An egg gripper's suction pipe enters a flat aluminium manifold from above. The manifold's roof is too thin to hold the pipe by itself, so a part is needed to join the two.

- Roof: 4 mm thick, with a reamed 16 mm hole. Below it lies an air channel that must stay open.
- Pipe: stainless, 12.7 mm outside, 10.3 mm inside, standing upright.
- The hose may pull the pipe sideways with 50 N, 63 mm above the roof.
- A foot of the gripper's frame stands 15.2 mm from the pipe's axis.
- Airtight at -30 kPa. It is never taken apart.
- The gripper is carried by a robot, so keep it light.

One per gripper, 100 a year.

Since the joint is never opened, I glue it on both sides and need no threads or seals. The part is turned from 6061 bar in simple steps.

A 15.92 mm spigot, 4 mm long, centres it in the roof's hole with 0.08 mm for adhesive and ends flush with the channel's ceiling. Above the roof is a 26 mm flange, 7 mm high, which leaves 2.2 mm to the frame's foot. The flange takes the side pull: 50 N x 63 mm = 3,150 N mm on a glued ring of 26 by 16 mm gives about 2 MPa at its edge, low for a structural adhesive.

The pipe goes into a 12.9 mm bore, 10 mm deep, so part of its grip lies inside the spigot, where 1.5 mm of wall remains. A step to 10 mm at the bottom stops the pipe and sets its height, with hardly any loss of air passage. The bore's mouth is chamfered to hold a fillet of adhesive.

CAD program (build123d, mm):

```python
"""Inlet boss."""

from build123d import *

PLAY = 0.04  # off the spigot's radius
LEAD_IN = 0.5
VACUUM_PLATE = (264, 120, 8)
CHANNEL_DEPTH = 4
INLET_PIPE = 12.7
INLET_BOSS = (26, 7, 16)


def outline(points):
    """A closed sketch through (x, y) or, with a rounded corner, (x, y, radius)."""
    turn = sum(a[0] * b[1] - a[1] * b[0] for a, b in zip(points, [*points[1:], points[0]]))
    with BuildSketch() as sketch:
        Polygon(*[p[:2] for p in (points if turn > 0 else points[::-1])], align=None)
        for x, y, radius in (p for p in points if len(p) == 3):
            fillet(sketch.vertices().sort_by_distance((x, y))[0], radius)
    return sketch.sketch


def turned(points):
    """A body of revolution about z, from its section (radius, z)."""
    with BuildPart() as body:
        revolve(Plane.XZ * outline(points), Axis.Z)
    return body.part


def lathed(section):
    """A turned piece from its (outside, inside), each listed from low z to high z."""
    outside, inside = section
    return turned([*outside, *reversed(inside or [(0, outside[0][1]), (0, outside[-1][1])])])


PLATE_ROOF = VACUUM_PLATE[2] - CHANNEL_DEPTH
BOSS_SECTION = ([(INLET_BOSS[2] / 2 - 0.3, -PLATE_ROOF), (INLET_BOSS[2] / 2 - PLAY, 0.8 - PLATE_ROOF), (INLET_BOSS[2] / 2 - PLAY, 0), (INLET_BOSS[0] / 2, 0), (INLET_BOSS[0] / 2, INLET_BOSS[1] - 1), (INLET_BOSS[0] / 2 - 1, INLET_BOSS[1])],
                [(5, -PLATE_ROOF), (5, -3), (INLET_PIPE / 2 + 0.1, -3), (INLET_PIPE / 2 + 0.1, INLET_BOSS[1] - LEAD_IN), (INLET_PIPE / 2 + 0.6, INLET_BOSS[1])])

with BuildPart() as boss:
    add(lathed(BOSS_SECTION))

result = boss.part
```
